The steel sleeve over a busbar joint has to be bonded to the earthed casing beneath it. Heights count from the casing's top face and distances from its centreline. An M6 screw with a 14 mm washer goes down through the casing at 12 mm and into a thread below. The sleeve's underside is 9.8 mm up, and a second M6 screw comes down through it at 40 mm; nothing there yet gives that screw a thread. A lip of the casing stands at 49.5 mm and limits the space. The bond must stay good for decades without attention, indoors. One is needed per length, 20,000 a year.

A strap that bridges the 9.8 mm step can also carry the missing thread. I use copper, 2 mm thick and 20 mm wide, tinned so that it sits well against zinced steel, which must be kept free of paint there. It is pierced and cranked in a progressive die, with 1.8 mm inside radii.

The lower leg lies on the casing, with a 6.6 mm hole at 12 mm; the crank rises at 26 mm, so the 14 mm washer sits on flat metal. The upper leg's top face comes to 9.8 mm, exactly at the sleeve's underside, and tightening pulls the two together. Its 8.7 mm hole at 40 mm takes an M6 clinch nut, whose 4 mm body hangs free above the casing. The leg ends at 49 mm, 0.5 mm short of the lip. The copper is narrowest at that nut hole, with 11.3 x 2 = 23 mm².

The part in FreeCAD (millimetres):

```python
"""Earth link."""

import FreeCAD as App
import Part
from FreeCAD import Vector

HEIGHT = 146
LIP_H = 9.5
FLOOR_Z = HEIGHT / 2 - LIP_H
BOLT_HOLE = 6.6
NUT_HOLE = 8.7
STUD_Y = 40
LINK_W, LINK_T, BOND_Y = 20, 2, 12  # the one screw that fixes the earth bar to the casing passes through the link
COVER_T = 1.2
BLOCK_Z = HEIGHT / 2 + 1 + COVER_T
SEAT_DOWN = 0.7
SEAT_Z = BLOCK_Z - SEAT_DOWN
LINK_Z = SEAT_Z - COVER_T - FLOOR_Z - LINK_T / 2
LINK_L = 49
FOLD_Y = 26
FOLD_R = 1.8  # inside radius


def fillet_folds(shape, corners, radius):
    """Rounds the edges along x that pass through the given (y, z) corners."""
    points = [Vector(0, y, z) for y, z in corners]
    edges = [e for e in shape.Edges
             if any(e.CenterOfMass.distanceToPoint(p) < 1e-4 for p in points)]
    return shape.makeFillet(radius, edges)


# Section of the strip with sharp folds, extruded along x and centred on x = 0
y1, y2 = FOLD_Y - LINK_T / 2, FOLD_Y + LINK_T / 2
z1, z2 = LINK_Z - LINK_T / 2, LINK_Z + LINK_T / 2
section = [(0, 0), (y2, 0), (y2, z1), (LINK_L, z1),
           (LINK_L, z2), (y1, z2), (y1, LINK_T), (0, LINK_T)]
points = [Vector(-LINK_W / 2, y, z) for y, z in section]
link = Part.Face(Part.makePolygon(points + points[:1])).extrude(Vector(LINK_W, 0, 0))

link = fillet_folds(link, [(y1, LINK_T), (y2, z1)], FOLD_R)
link = fillet_folds(link, [(y2, 0), (y1, z2)], FOLD_R + LINK_T)

for y, diameter in ((STUD_Y, NUT_HOLE), (BOND_Y, BOLT_HOLE)):
    link = link.cut(Part.makeCylinder(diameter / 2, z2 + 2, Vector(0, y, -1)))

result = link
Part.show(result)
```
